- Connects a robot's forearm to the drive that rolls it. Datum: the reducer's output face; distances run toward the forearm.
- Output: 64 mm outside, eight M4 threads 7 mm deep on 46 mm, and a 3 mm dowel at 22.5° on that circle, 4 mm proud. A 34 mm cable fitting stands in the middle.
- Seal sleeve: 72.08 mm bore, from -3 to 3.5 mm.
- Forearm: a 75.96 mm spigot from 8.2 to 25.5 mm, its tip chamfered 1.9 mm for a 73 x 1.5 mm O-ring, then a flat shoulder out to 94 mm. It is hollow, 46 mm inside, with a 55 mm recess 6 mm deep at its tip. Threads may be put in it where needed. Its inside can't be reached with a key.
- A trim ring of 96 mm bore covers 3.5 to 25.5 mm and needs one fixing.
- Loads: 70 N m of roll; bending 77 N m at rest and about 153 N m in an emergency stop.
- IP67; 200 a year.

The forearm can only be fastened from outside, and the trim ring can hide the screws. So the hub is a cup round the spigot, turned from 6061-T6 bar.

- Twelve M4 x 20 screws slant at 45° through the cup's wall into the forearm. Radial screws would locate it but not pull it home. At 3.3 kN each, these press it onto the shoulder with 12 x 3.3 x cos 45° = 28 kN. On a face of 76 to 94 mm that resists over 500 N m before it gaps, against 153 N m.
- Their heads sit on flat 8 mm spot faces, cut on an angle plate.
- The cup is 95.8 mm outside, just inside the ring, with a wall of 9.9 mm.
- The floor is 8 mm thick. Eight M4 screws there hold 8 x 3,300 x 0.15 x 0.023 = 91 N m by friction, above 70 N m.
- A 36 mm hole clears the cable fitting.
- The O-ring lies in the corner between bore and floor, where the spigot's chamfer squeezes it by 18%. It stops water that gets in past the screws or the shoulder.
- A 4 mm dowel hole in the end face sets the forearm's angle, and one M3 thread holds the ring.

The model, in build123d:

```python
"""Forearm hub. The reducer's output face lies at z = 19, and z runs toward the forearm."""

from types import SimpleNamespace
from build123d import *

SEAM_GAP = 1
RINGS = {"base": (175, 166, 22), "forearm": (101, 96, 22), "wrist": (84, 80, 21)}
GLUE_GAP = 0.2  # on the diameter
ROOT_BORE = 76
ROOT_SCREWS, ROOT_SCREW, ROOT_SLANT, ROOT_PCD, ROOT_SEAT, ROOT_SPOT, ROOT_SPOT_DEPTH = 12, (4, 20), 45, 85, 12.5, 8, 12
ROOT_FREE = 12
ROOT_DOWEL = (4, 10)
ROOT_DOWEL_OUT = 4
RING_SCREW, RING_THREAD = (3, 8), 9  # under the forearm
SEAT_PLAY = 0.08
DOWEL_PLAY = 0.05  # a dowel beside a pilot is pressed into one piece, and the other piece slips over it
LEAD_IN = 0.5
RUN_GAP = 0.5
BEARING_LIP, SPRING_HEIGHT, CARRIER_SPIGOT, CARRIER_REBATE = 1, 1.2, 2, 1.5
CLIP_ROOM = 2.5
INPUT_SEAL_T = 4
SLEEVE_T = 1.5
RING_T, RING_HUB, READER_T = 1.5, 3.5, 1.5  # encoder
TIE_NECK = 4
LINER_WALL = 0.5
LINER_END_PLAY = 0.6
GUIDE_LIP = 1
BOARD_T = 1.6
BOARD_GAP = 4
SPOT_DEPTH = 2


def joint_size(like=None, **sizes):
    """A cartridge's sizes, with the levels of its stack worked out from the reducer backward.

    name is the size of its reducer, motor that of its motor and brake, and rear that of its carrier, encoder and drive."""
    s = SimpleNamespace(**(vars(like) if like else {}) | sizes)
    s.bore, s.race, s.race_width = s.bearing
    s.nose, s.tail, s.hollow = s.bore - 1, s.bore - 2, s.tube[0] + 2 * RUN_GAP  # motor shaft
    s.hexagon = s.nose + 5  # brake hub
    s.track, s.mouth, s.seal_width = s.seal
    s.hub, s.hub_tip, s.throat = s.track - 2 * SLEEVE_T, s.seam - s.seal_width - RUN_GAP, s.od + RUN_GAP
    s.hub_floor = s.hub_back - SPOT_DEPTH
    s.wave_hub, s.seal_bore = s.input_seal
    s.cam_back = INPUT_SEAL_T + RUN_GAP - s.depth
    s.gear_face = s.cam_back + s.cam + RUN_GAP
    s.wave_end = s.gear_face + INPUT_SEAL_T
    s.keeper_seat = s.keeper[1] - s.flange + RUN_GAP
    s.recess = -s.depth - RUN_GAP
    s.front = s.recess - BEARING_LIP
    s.collar = s.front - s.race_width
    s.wall = s.collar - CLIP_ROOM
    s.stack_top = s.wall - 1 - s.heads
    s.stack_end = s.stack_top - s.stack
    s.coil_end = s.stack_end - s.heads
    s.carrier = s.coil_end - 1.5
    s.housing_end = s.carrier - CARRIER_SPIGOT
    s.rear_bearing = s.carrier - s.race_width
    s.spring = s.rear_bearing - SPRING_HEIGHT
    s.back = s.rear_bearing - 2.5
    s.brake_hub_end = s.rear_bearing - s.brake_hub
    s.rebate = s.back + CARRIER_REBATE
    s.brake_end = s.back - s.brake_length
    s.tail_end = s.brake_end - RUN_GAP - RING_HUB - RING_T
    s.reader = s.tail_end - RUN_GAP
    s.code_face = s.reader - READER_T - RUN_GAP
    s.tube_bearing = s.code_face - RING_T - RUN_GAP - s.race_width
    s.plate = s.tube_bearing - BEARING_LIP
    s.tube_end, s.board = s.plate - RING_HUB, s.plate - BOARD_GAP
    s.encoder_seat = s.housing_end - RUN_GAP - s.encoder_screw[1]
    s.reader_d = s.rear_pcd - s.window + 3
    s.reader_pcd = s.reader_d - 9
    s.coil_r = (s.stator / 2 - s.rim + s.stator_bore / 2 + 1.3) / 2
    s.out_bore = s.wave_hub + 1
    s.anchor_r = s.out_bore / 2 + 3
    s.tube_flange = 2 * s.anchor_r + 7
    s.dowel_angle, s.dowel_hole = 180 / s.out_screws, s.dowel[0] + DOWEL_PLAY
    s.front_tie, s.rear_tie = s.out + s.anchor_tie, s.board - BOARD_T - s.plate_tie
    s.liner, s.liner_length = s.wire_hole + 2 * LINER_WALL, round(s.front_tie - s.rear_tie - TIE_NECK - 2 * GUIDE_LIP - LINER_END_PLAY)
    return s


SMALL = joint_size(  # J5: the motor's front bearing stands inside the hat of the flexspline, and the output reaches into the wrist
    name="17", motor="17", rear="17", ratio=100, od=74, pcd=68, screw=(3, 20), pin=(3, 12), keeper=(2.5, 12), lug=9, ring=12, pilot=34, depth=-4, wave=42, cam=6.5, input_seal=(20, 26),
    out_d=54, out=27, out_pcd=44, out_screws=8, out_screw=(4, 14), dowel=(3, 8), seal=(62, 76, 5), seam=18.5,
    flange=4.5, seat=7, seat_bore=62, hub_back=37, hub_hole=36, spot=53,
    stator=50, stack=14, heads=4, stator_bore=35, rim=1.6, rotor_bore=26, lead=1.3, leads=3, notch=10, housing=61, rear_pcd=55, rear_screw=(2.5, 10),
    bearing=(17, 26, 5), inner_ring=19.9, washer=(21.4, 25.6), washer_t=0.3, brake_d=48, brake_length=12, brake_hub=12, brake_pcd=40, brake_screw=(3, 18), code_ring=28, window=12, encoder_screw=(2.5, 30),
    tube=(12, 10), board_d=61, socket_r=19, motor_r=19, gap_pad=None, board_screw=(2.5, 6), bridge=2, bridge_screw=(2.5, 10), wire_hole=7, anchor_tie=28, plate_tie=8)
SUNK = joint_size(SMALL, seam=29.5, anchor_tie=8, plate_tie=28)  # J6: the same cartridge in a deeper mouth, with its room for the wires behind it
ROLL = joint_size(  # J4, whose output bearing carries the whole forearm
    SMALL, name="20", od=90, pcd=84, ring=15, pilot=62, depth=10, wave=49, cam=7.5,
    out_d=64, out=19, out_pcd=46, seal=(75, 92, 5), seam=21.5, seat_bore=72, hub_back=29, spot=55, plate_tie=SUNK.plate_tie)
CLEARANCE = {2.5: 2.9, 3: 3.4, 4: 4.5, 5: 5.5, 6: 6.6, 8: 9}
facing = lambda origin, way, x=(0, 1, 0): Location(Plane(origin, x_dir=x, z_dir=way))
HUB_FACE = ROLL.seam + SEAM_GAP
ROOT_END = HUB_FACE + RINGS["forearm"][2]
ROOT_CUP = RINGS["forearm"][1] - GLUE_GAP
ROOT_HOLES = [Rot(0, 0, (k + 0.5) * 360 / ROOT_SCREWS) * Pos(ROOT_PCD / 2, 0, HUB_FACE + ROOT_SEAT) * Rot(0, 90 + ROOT_SLANT, 0) for k in range(ROOT_SCREWS)]
ROOT_PIN = Pos(ROOT_PCD / 2, 0, ROOT_END)
RING_HOLE = facing((0.2 - RINGS["forearm"][0] / 2, 0, RINGS["forearm"][2] - 5), (-1, 0, 0))


def half_section(points):
    """The sketch of a turned piece, from (diameter, z) corners; a third number is a chamfer."""
    flat, outline = [Vector(d / 2, 0, z) for d, z, *_ in points], []
    for k, (corner, (_, _, *edge)) in enumerate(zip(flat, points)):
        outline += [corner + (flat[n % len(flat)] - corner).normalized() * edge[0] for n in (k - 1, k + 1)] if edge else [corner]
    return Face(Wire.make_polygon(outline))


def rod(d, z0, z1):
    return Solid.make_cylinder(d / 2, abs(z1 - z0), Plane.XY.offset(min(z0, z1)))


def around(pcd, count, z=0, start=0):
    """Places on a bolt circle."""
    return [Rot(0, 0, start + k * 360 / count) * Pos(pcd / 2, 0, z) for k in range(count)]


def holes(places, d, depth):
    """Round tools that go down from each place."""
    return [at * rod(d, -depth, 0) for at in places]


def hub_profile(s):
    """From the seat of the wear sleeve to the edge of the cable hole."""
    return [(s.hub, s.hub_tip, LEAD_IN), (s.out_d + SEAT_PLAY, s.hub_tip, LEAD_IN), (s.out_d + SEAT_PLAY, s.out), (s.hub_hole, s.out)]


def hub_holes(s):
    return [*holes(around(s.out_pcd, s.out_screws, s.hub_back), CLEARANCE[s.out_screw[0]], s.hub_back - s.out + 1),
            around(s.out_pcd, 1, s.out, s.dowel_angle)[0] * rod(s.dowel_hole, -1, s.hub_back - s.out)]


FOREARM_HUB_PROFILE = [
    (ROOT_BORE, ROOT_END, LEAD_IN), (ROOT_CUP, ROOT_END, LEAD_IN), (ROOT_CUP, HUB_FACE, LEAD_IN), (ROLL.hub, HUB_FACE), *hub_profile(ROLL),
    (ROLL.hub_hole, ROLL.hub_floor), (ROOT_BORE, ROLL.hub_floor)]

with BuildPart() as hub:
    revolve(half_section(FOREARM_HUB_PROFILE), Axis.Z)
    add(hub_holes(ROLL), mode=Mode.SUBTRACT)
    with Locations(*(at * Pos(0, 0, ROOT_SPOT_DEPTH) for at in ROOT_HOLES)):
        CounterBoreHole(CLEARANCE[ROOT_SCREW[0]] / 2, ROOT_SPOT / 2, ROOT_SPOT_DEPTH, ROOT_SPOT_DEPTH + ROOT_FREE)
    add(holes([ROOT_PIN], ROOT_DOWEL[0], ROOT_DOWEL[1] - ROOT_DOWEL_OUT + RUN_GAP), mode=Mode.SUBTRACT)
    add(holes([Pos(0, 0, HUB_FACE) * RING_HOLE], RING_SCREW[0], RING_THREAD), mode=Mode.SUBTRACT)

result = hub.part
```
